- Connects one end of a string of AAA cells to a wire, in a toy's battery bay.
- Datum: the bay's floor, and the plane of the contact's back at the end wall.
- Cell: axis 5.15 mm above the floor. Its end lies 3.5 to 4.1 mm from the back plane, as cells are 43.3 to 44.5 mm long.
- It must work on a plus button and on a minus face only 4.3 mm across that may be sunk by 0.5 mm.
- Holder: side ribs 9.3 mm apart and 3 mm high. In front, two stop ribs of the same height stand 6.9 mm apart.
- The door is 11.5 mm above the floor.
- The wire, 1 mm over its insulation, is soldered on below the 1.4 mm floor, through a slot 3.8 mm wide.
- Current: 0.5 A running, 1.8 A for a moment.
- 200,000 a year.

Cell lengths differ by 1.2 mm, so the contact has to be a spring with travel. A strip of 0.25 mm spring steel, nickel plated for soldering and contact, is stamped and bent in one die.

The leaf rises 10 mm, folds back over a 1 mm inside radius and comes down toward the cell's axis. The fold tops out at 11.25 mm, under the door. Formed 10° more open than it works, the leaf reaches about 4.6 mm, so cells press it 0.5 to 1.1 mm. At an estimated 7 N/mm that is 3.5 to 7.7 N.

It is 6.4 mm wide to pass the stop ribs, then narrows to a 2.4 mm tongue that can enter a sunk minus face. A 40° kink turns the tip away from the cell.

The foot is 9.36 mm wide and 3 mm high, with a barb on each side that bites into the ribs. A 3.4 mm tag with a 1 mm hole passes through the floor for the wire.

CAD program (CadQuery, mm):

```python
"""End contact, drawn as it works, pressed by a cell. It leaves the die with its fold at 155 degrees, 10 more open than drawn.
y runs up from the bay's floor, z from the contact's back toward the cell."""

from math import cos, radians, sin
import cadquery as cq

CELL_PITCH = 11.3
STRIP = 0.25
STRIP_RADIUS = 1
CONTACT_FOOT = 3
CONTACT_GAP = 2  # between two contacts
BARB = (0.25, 0.8, 2.2)  # high, from, to
LEAF_WIDTH = 6.4
LEAF_TONGUE = 2.4  # the leaf narrows to this, and so reaches into a sunk minus face
LEAF_TAPER = 3
LEAF_STEM = 10
LEAF_FOLD = 165  # pressed, as drawn; formed to 155
LEAF_LENGTH = 5.1
LEAF_KINK = 40
LEAF_TAIL = 1.2
TAG = (3.4, 5)
TAG_HOLE = 1


def polar(radius, angle, center=(0, 0)):
    return (center[0] + radius * cos(radians(angle)), center[1] + radius * sin(radians(angle)))


def foot_half(cells):
    return (cells * CELL_PITCH - CONTACT_GAP) / 2 + 0.03


cells = 1
tag = True

inner, outer, half = STRIP_RADIUS, STRIP_RADIUS + STRIP, foot_half(cells)
fold, run = (LEAF_STEM, outer), polar(1, LEAF_FOLD)
kink, last = polar(LEAF_LENGTH, LEAF_FOLD, fold), LEAF_FOLD + LEAF_KINK
root = polar(outer, LEAF_FOLD - 90, fold)
taper = [(LEAF_WIDTH, 0), (LEAF_WIDTH + 1, 0), (LEAF_WIDTH + 1, LEAF_STEM), (LEAF_TONGUE, LEAF_STEM), (LEAF_TONGUE, LEAF_TAPER)]

edge = [(half, 0), (half, BARB[1]), (half + BARB[0], BARB[2]), (half, BARB[2]), (half, CONTACT_FOOT)]
part = (
    cq.Workplane("XY")
    .polyline(edge + [(-x, y) for x, y in reversed(edge)])
    .close()
    .extrude(STRIP)
)
if tag:
    part = part.union(
        cq.Workplane("XY")
        .center(0, -TAG[1] / 2)
        .rect(*TAG)
        .moveTo(0, TAG[0] / 2 - TAG[1] / 2)
        .circle(TAG_HOLE / 2)
        .extrude(STRIP)
    )

places = [(k - (cells - 1) / 2) * CELL_PITCH for k in range(cells)]
for place in places:
    leaf = (
        cq.Workplane("YZ", origin=(place, 0, 0))
        .moveTo(CONTACT_FOOT, 0)
        .lineTo(LEAF_STEM, 0)
        .threePointArc(polar(outer, LEAF_FOLD / 2 - 90, fold), root)
        .lineTo(*polar(outer, LEAF_FOLD - 90, kink))
        .threePointArc(polar(outer, last - LEAF_KINK / 2 - 90, kink), polar(outer, last - 90, kink))
        .lineTo(*polar(LEAF_TAIL, last, polar(outer, last - 90, kink)))
        .lineTo(*polar(LEAF_TAIL, last, polar(inner, last - 90, kink)))
        .lineTo(*polar(inner, last - 90, kink))
        .threePointArc(polar(inner, last - LEAF_KINK / 2 - 90, kink), polar(inner, LEAF_FOLD - 90, kink))
        .lineTo(*polar(inner, LEAF_FOLD - 90, fold))
        .threePointArc(polar(inner, LEAF_FOLD / 2 - 90, fold), (LEAF_STEM, STRIP))
        .lineTo(CONTACT_FOOT, STRIP)
        .close()
        .extrude(LEAF_WIDTH / 2, both=True)
    )
    part = part.union(leaf)

for place in places:
    plane = cq.Plane(origin=(place, root[0], root[1]), xDir=(1, 0, 0), normal=(0, -run[1], run[0]))
    for side in (-1, 1):
        part = part.cut(
            cq.Workplane(plane)
            .polyline([(side * x / 2, y) for x, y in taper])
            .close()
            .extrude(LEAF_TAIL + STRIP, both=True)
        )

result = part
```
